Design the rear holder of an aimable air nozzle in a cleanroom air shower. It backs the sponge ring that grips and seals the nozzle's ball. Sizes run from the wall panel's rear face, along the nozzle's axis.

- Panel: 139 mm hole, with three M3 studs on a 153 mm circle, standing 6.8 mm out of the rear face.
- Ball: 76 mm across, centre 36.3 mm behind the face. Its 58 mm neck points to the rear, and must be stopped at about 22 degrees of swing each way.
- Sponge ring: 83 mm outside, 72 mm bore, 6 mm thick. It has to sit 6 to 12 mm behind the ball's centre.
- The front dish reaches 25.8 mm behind the face, narrowing from 135 to 82 mm.
- A stiffening channel runs 109 mm from the axis.
- Load: the ring's squeeze, and under 10 N from air at 545 Pa.
- It stands in filtered air, so nothing may flake off.
- 3600 a year.

Panel hole, sponge ring and ball are all round, and 3600 a year doesn't call for a press tool, so I spin it from 0.8 mm 304. That needs no coating that could flake into the filtered air.

The rear end is a cup of 84 mm inside diameter, which leaves 0.5 mm round the sponge ring. Its floor lies 12 mm behind the ball's centre and backs the ring, whose 72 mm bore is smaller than the ball and so presses on it.

The floor's opening is 73.2 mm. At that height the ball measures 2 x √(38² - 12²) = 72.1 mm, so the ball doesn't rub on the rim. The same rim stops the neck at about 22 degrees, with no extra piece.

From the cup a cone widens to the 139 mm panel hole and passes outside the front dish. It ends in a flat flange of 168 mm, drilled 3.4 mm for the three studs after spinning. The flange lies on the panel all round, so air has to go through the ball.

The model, in CadQuery:

```python
"""Nozzle retainer."""

import cadquery as cq

SHEET = 1.2  # the wall panel's thickness
PLATE = 3  # how far the stud holes are cut to each side of the panel's rear face
CLEAR = {3: 3.4, 4: 4.5, 5: 5.5, 6: 6.6, 12: 14}  # screw holes
SPUN_T = 0.8
BALL_X = 37.5  # the ball's centre, from the panel's front face
BALL_SEAT_D = 73.2
RETAINER_D, CUP_D, CUP_DEEP, CUP_WALL = 168, 84, 12, 10
NOZZLE_HOLE, NOZZLE_STUD_CIRCLE, NOZZLE_STUDS = 139, 153, 3


def sheet_faces(points, t):
    """Corners and bend radii of a sheet's two faces. One runs through the points, the metal lies to its left;
    a third number is that bend's inside radius, else one thickness."""
    near = [cq.Vector(p[0], p[1]) for p in points]
    ways = [(b - a).normalized() for a, b in zip(near, near[1:])]
    lefts = [cq.Vector(-w.y, w.x) for w in ways]
    far = [p + (a + b) * (t / (1 + a.dot(b))) for p, a, b in zip(near, lefts[:1] + lefts, lefts + lefts[-1:])]
    bends = [(p[2] if len(p) > 2 else t, a.cross(b).z > 0) for p, a, b in zip(points[1:], ways, ways[1:])]
    return (near, [r + t * left for r, left in bends]), (far, [r + t * (not left) for r, left in bends])


def folded(points, t=SHEET):
    """Section of a folded or spun sheet."""
    (near, near_radii), (far, far_radii) = sheet_faces(points, t)
    outline = [(p.x, p.y) for p in near + far[::-1] + near[:1]]
    section = cq.Sketch().polygon(outline)
    for corner, radius in zip(near[1:-1] + far[1:-1], near_radii + far_radii):
        section = section.reset().vertices(cq.selectors.NearestToPointSelector(corner.toTuple())).fillet(radius)
    return section.reset()


CUP_R, CUP_FLOOR = CUP_D / 2, BALL_X + CUP_DEEP - SHEET
RETAINER_PROFILE = [(BALL_SEAT_D / 2, CUP_FLOOR), (CUP_R, CUP_FLOOR, 1.6), (CUP_R, CUP_FLOOR - CUP_WALL, 3), (NOZZLE_HOLE / 2, 0, 2), (RETAINER_D / 2, 0)]

stud_holes = (
    cq.Workplane("XY")
    .polarArray(NOZZLE_STUD_CIRCLE / 2, 90, 360, NOZZLE_STUDS)
    .circle(CLEAR[3] / 2)
    .extrude(PLATE, both=True)
)

retainer = (
    cq.Workplane("XZ")
    .placeSketch(folded(RETAINER_PROFILE, SPUN_T))
    .revolve(360, (0, 0, 0), (0, 1, 0))
    .cut(stud_holes)
)

result = retainer
```
